A water monitor's turret pans through 200° round a fixed spindle. This ring, fast to the spindle, tells the turret where to stop, and stops it if the switches fail. Angles are from the keyway.

- Spindle 51.94 mm, 6 mm key with its top 27.5 mm from the axis. Height between neighbours: 11 mm, clamped with 17 kN.
- A screw in the turret, with a 5.5 mm round point, reaches in to 30.3 mm from the axis at 6 mm height. In normal travel it sweeps from 195° through 0° to 35°. Stop it 3° beyond each end.
- Two reed switches travel with it, 20° to either side, their faces 34.7 mm from the axis. Each opens 5° before it faces a 4 x 2 mm magnet.
- The turret's bore is 69 mm.
- Stall torque 53 N m. 600 a year.

The ring needs exact angles and little strength, so it is 6061-T6, turned to 68 mm, broached for the key and then milled. Aluminium also leaves the magnets' field alone.

A cut-away down to a 30 mm radius lets the screw's centre travel 200 + 2 x 3 = 206°. Its ends are milled as square faces, set back by half the point's width. At their feet the cutter runs in to a 27.9 mm radius, which leaves 1.9 mm of wall to the bore. The point meets them with its whole side over 3.6 mm. At stall the force is 53/0.032 = 1.65 kN, which will leave a shallow dent. I accept that in a stop that works only when a switch has failed.

The magnets follow from the travel: 35 + 20 + 5 = 60°, and 195 - 20 - 5 = 170°. Both fall in the part of the rim that is left standing. Their pockets are 2.1 mm deep, so they lie just below the surface.

Where the rim is cut away, the clamp presses with 17 kN/600 mm² = 28 MPa.

CAD program (OpenSCAD, mm):

```openscad
// Pan stop ring. Its lower face, from which heights are counted, lies at z = 26, and its keyway on +x.

$fn = 192;
eps = 0.01;

PAN_RANGE = [-5, 195];
RING_Z = 26;
NUT_Z = 37;
HUB_BORE_R = 26;
KEY_W = 6;
KEYWAY_TOP = 27.7;
DOG_D = 5.5;
RING_HUB_R = 30;
RING_LOBE_R = 34;
RING_MID = 32;
STOP_ANGLE = 110;
SENSOR_SPREAD = 20;
OVERRUN = 3;
STOP_CUTTER = 4.763;
SENSOR_REACH = 5;  // degrees before its magnet at which a reed opens; trimmed by screwing it in or out
SCREW_LIFT = 0.3;  // the stop screw is run home and backed off by this much
MAGNET_D = 4;
MAGNET_T = 2;
PAN_LOCK_ANGLE = 270;

function hub_bore(low, high) = [
    [HUB_BORE_R + 0.5, high],
    [HUB_BORE_R, high - 0.5],
    [HUB_BORE_R, low + 0.3],
    [HUB_BORE_R + 0.3, low]
];

module keyway_sketch() {
    translate([0, -KEY_W / 2]) square([KEYWAY_TOP, KEY_W]);
}

// From the keyway: the middle of a stop ring's cut-away, half its sweep, and the two magnets.
function ring_layout(lock_angle, travel) =
    let (
        middle = STOP_ANGLE - lock_angle + (travel[0] + travel[1]) / 2,
        half = (travel[1] - travel[0]) / 2
    )
    [middle, half + OVERRUN, [for (side = [-1, 1]) middle + side * (half + SENSOR_SPREAD + SENSOR_REACH)]];

PAN_RING = ring_layout(PAN_LOCK_ANGLE, PAN_RANGE);

// The cutter's line at each end of the cut-away, from the hub outward. It leaves a face that the stop screw's point meets with its whole side.
module stop_faces(middle, half) {
    for (side = [-1, 1])
        rotate(middle + side * half)
            hull()
                for (r = [RING_HUB_R + SCREW_LIFT, RING_LOBE_R + 1])
                    translate([r, side * (DOG_D - STOP_CUTTER) / 2]) circle(d = STOP_CUTTER);
}

module stop_ring(middle, half, magnets) {
    height = NUT_Z - RING_Z;
    difference() {
        rotate_extrude()
            polygon(concat([[RING_LOBE_R, RING_Z], [RING_LOBE_R, NUT_Z]], hub_bore(RING_Z, NUT_Z)));

        translate([0, 0, RING_Z - eps])
            linear_extrude(height + 2 * eps) {
                keyway_sketch();
                stop_faces(middle, half);
            }

        // the cut-away between the stop faces
        translate([0, 0, RING_Z - eps])
            rotate([0, 0, middle - half])
                rotate_extrude(angle = 2 * half)
                    translate([RING_HUB_R, 0]) square([STOP_CUTTER, height + 2 * eps]);

        for (angle = magnets)
            rotate([0, 0, angle])
                translate([RING_LOBE_R - MAGNET_T - 0.1, 0, RING_MID])
                    rotate([0, 90, 0])
                        cylinder(r = MAGNET_D / 2 + 0.05, h = MAGNET_T + 0.1 + eps);
    }
}

stop_ring(PAN_RING[0], PAN_RING[1], PAN_RING[2]);
```
